Design the pin on which the idler pulley of a 10 mm toothed belt turns, and which is moved to tension the belt.

- The pin lies across a fork. Each arm is 8 mm thick, the gap between them is 34 mm, and each has a slot 10.3 mm wide and 16 mm long.
- The pulley's bearings and sleeves fill the gap, with a 10 mm bore.
- Two M4 screws, one in the middle of each arm and so 42 mm apart, push the pin along the slots.
- Outside one arm lie a washer, a disc spring and an M10 lock nut, 14.7 mm in all. The spring clamps with 1,400 N and is set once; the nut can't be reached later.
- Belt pull on the pin: up to 600 N.
- Indoors; 15 a year.

Taken as a beam between the arms' middles, the pin bends with 600 × 42/4 = 6.3 N m. At 10 mm diameter that is 64 MPa, low for 42CrMo4. The bore, the slots and the nut all suit 10 mm, so the pin keeps that size over its whole shank, and is turned and threaded from bar.

An 18 mm head, 3 mm thick, bears on the far arm across the slot. At the other end the shank stands 18 mm out of the fork, which passes the 14.7 mm stack and leaves 3.3 mm beyond the nut.

Two 4.2 mm holes, 3 mm deep and 42 mm apart, take the tips of the tension screws. They stop the pin from turning and keep the screws square on it. The holes lie inside the arms, away from the largest bending moment. The steel is blackened.

The part in build123d (millimetres):

```python
"""Idler pin."""

from build123d import *

MOTOR_OFF = 25
LUG_T = 8
STUB_THREAD = 10
TENSION_SEAT = 3
EDGE_BREAK = 0.3
RIVET_HEAD = 0.5
COUNTERSUNK = "countersunk"
DEBURRED = "deburred"
MOUTH_CHAMFERS = {COUNTERSUNK: RIVET_HEAD, DEBURRED: EDGE_BREAK}
X = Vector(1, 0, 0)


def drilled(holes):
    """The room of holes, each (mouth, way in, diameter, depth); a fifth entry says how it is finished."""
    rooms = []
    for at, way, d, depth, *kind in holes:
        mouth = Plane(origin=at, z_dir=way)
        rooms.append(Solid.make_cylinder(d / 2, depth, mouth))
        if kind and (edge := MOUTH_CHAMFERS.get(kind[0])):
            rooms[-1] += Solid.make_cone(d / 2 + edge, d / 2, edge, mouth)
    return rooms


def turned(steps, bore=0, edge=0.5):
    """A round piece about z from steps (diameter, from, to), chamfered at both ends."""
    with BuildPart() as piece:
        with BuildSketch(Plane.XZ):
            rim = [point for d, a, b in steps for point in ((d / 2, a), (d / 2, b))]
            (r0, z0), (r1, z1) = rim[0], rim[-1]
            Polygon(
                (bore / 2, z0), (r0 - edge, z0), (r0, z0 + edge), *rim[1:-1], (r1, z1 - edge), (r1 - edge, z1), (bore / 2, z1), align=None,
            )
        revolve(axis=Axis.Z)
    return piece.part


STUB_STEPS = [(STUB_THREAD, -18, 2 * MOTOR_OFF), (18, 2 * MOTOR_OFF, 2 * MOTOR_OFF + 3)]
STUB_HOLES = [  # the tension screws' tips in them keep the pin from turning
    ((STUB_THREAD / 2, 0, z), -X, 4.2, TENSION_SEAT) for z in (LUG_T / 2, 2 * MOTOR_OFF - LUG_T / 2)
]

with BuildPart() as pin:
    add(turned(STUB_STEPS, edge=1))
    add(drilled(STUB_HOLES), mode=Mode.SUBTRACT)

result = pin.part
```
